- Pairs of this part hold the ends of the hydraulic cylinders that move a tracked mower's tracks and hitch.
- Each pair stands on a flat steel face. The pin's axis is parallel to that face and 30 mm from it.
- Between the pair sits a cylinder eye, 25 mm wide and 40 mm in outside diameter; the pair stands 26 mm apart.
- The pin is 19.95 mm in diameter. Head and circlip leave 45.7 mm for both parts and the gap.
- The strongest cylinder loads a pair with up to 35.3 kN, toward the face or away from it.
- On each machine, two pairs hold the tops of the cylinders that set the tracks' height. These load a pair with up to 22.6 kN along the face, square to the pin.
- Mud, water and pressure washing.
- 900 a year.

The pin leaves (45.7 − 26)/2 = 9.85 mm for each lug, so I take 9.53 mm plate, the thickest stock that fits. S355 is laser cut and welded to the face; 900 identical flat pieces nest well and need no further machining.

The outline is 50 mm wide with a full 25 mm radius about the pin. The hole is 20.2 mm, which gives the pin 0.25 mm of play and lets a pair welded slightly out of line still take it.

Each lug takes 17.7 kN: 17,650/(19.95 × 9.53) = 93 MPa under the pin. When it acts away from the face, it crosses (50 − 20.2) × 9.53 = 284 mm² beside the hole: 62 MPa. A height cylinder's 22.6 kN along the face bend each lug at its foot: 11,300 × 30/(9.53 × 50²/6) = 85 MPa. All three are low for S355, which leaves room for shocks from the track.

CAD program (CadQuery, mm):

```python
"""Cylinder lug."""

import cadquery as cq

T10 = 9.53
PIN_HOLE = 20.2
LUG_W = 50
LUG_REACH = 30

lug = (
    cq.Workplane("XY")
    .moveTo(-LUG_W / 2, 0)
    .lineTo(LUG_W / 2, 0)
    .lineTo(LUG_W / 2, LUG_REACH)
    .threePointArc((0, LUG_REACH + LUG_W / 2), (-LUG_W / 2, LUG_REACH))
    .close()
    .moveTo(0, LUG_REACH)
    .circle(PIN_HOLE / 2)
    .extrude(T10)
)

result = lug
```
